Each pole of a 1,250 A vacuum breaker is cast in resin. Its lower terminal takes the current through the resin wall, from a flexible link inside to a contact arm outside. Design that terminal; 6,000 a year, for indoor use.

Measured from the pole's axis, the link's flat foot, 44 mm wide, bears at 36 mm. The arm, a copper tube of 45 mm outside and 20 mm inside, bears at 70 mm on the same centre line. An M16 screw runs through the arm and the terminal into the link's foot and clamps all three.

The terminal is cast into a round resin boss of 86 mm, which must cover it by at least 8 mm. It must not turn in the resin when the screw is tightened, and its joints must stay good for decades.

A plain block of copper does the whole job. It is sawn 34 mm long from 50 mm square bar of copper ETP, drilled, and silvered so that the joints keep a low resistance.

The square section can't turn in the resin. It also leaves a full seat for the 45 mm arm and the 44 mm foot. With corners of 4 mm it reaches 33.7 mm from its centre, so the boss covers it by 9.3 mm.

The 17.5 mm hole only clears the screw. The clamping force therefore passes from arm to foot through copper alone, and never pulls on the resin.

About 2,250 mm² of copper remain round the hole: 1,250 / 2,250 = 0.6 A/mm². The terminal adds hardly any heat, and the joints decide the temperature.

The part in build123d (millimetres):

```python
"""Lower terminal."""

import math
from build123d import *

TERMINAL_FACE = 70
POLE_BAR_W, POLE_BAR_R = 50, 4
LINK_FACE = 36
X, Y, Z = Vector(1, 0, 0), Vector(0, 1, 0), Vector(0, 0, 1)
CUT = Mode.SUBTRACT
CLEARANCE = {3: 3.4, 4: 4.5, 5: 5.5, 6: 6.6, 8: 9, 10: 11, 12: 13.5, 16: 17.5}
PLANES = {"x": (Plane.YZ, X), "y": (Plane.XZ, Y), "z": (Plane.XY, Z)}


def raise_sketch(sketch, axis, start, end, mode=Mode.ADD, draft=0):
    plane, way = PLANES[axis]
    way_out = way * math.copysign(1, end - start)
    faces = (Pos(way * start) * (plane * sketch)).faces()
    extrude(Sketch([f if f.normal_at().dot(way_out) > 0 else -f for f in faces]), amount=abs(end - start), dir=way_out, taper=draft, mode=mode)


def pad(axis, w, h, r, start, end, centres=((0, 0),), mode=Mode.ADD, draft=0):
    """Rectangles with corners of radius r, or slots where r is half the width."""
    with BuildSketch(mode=Mode.PRIVATE) as sketch, Locations(*centres):
        if 2 * r >= min(w, h):
            SlotOverall(max(w, h), min(w, h), rotation=0 if w > h else 90)
        elif r:
            RectangleRounded(w, h, r)
        else:
            Rectangle(w, h)
    raise_sketch(sketch.sketch, axis, start, end, mode, draft)


def rod(axis, d, start, end, centres=((0, 0),), mode=Mode.ADD, draft=0):
    with BuildSketch(mode=Mode.PRIVATE) as sketch, Locations(*centres):
        Circle(d / 2)
    raise_sketch(sketch.sketch, axis, start, end, mode, draft)


def bore(axis, d, start, end, centres=((0, 0),)):
    rod(axis, d, start, end, centres, CUT)


def terminal_bar(start, z=0, mode=Mode.ADD):
    pad("y", POLE_BAR_W, POLE_BAR_W, POLE_BAR_R, start, TERMINAL_FACE, [(0, z)], mode)


with BuildPart() as terminal:
    terminal_bar(LINK_FACE)
    bore("y", CLEARANCE[16], LINK_FACE, TERMINAL_FACE)

result = terminal.part
```
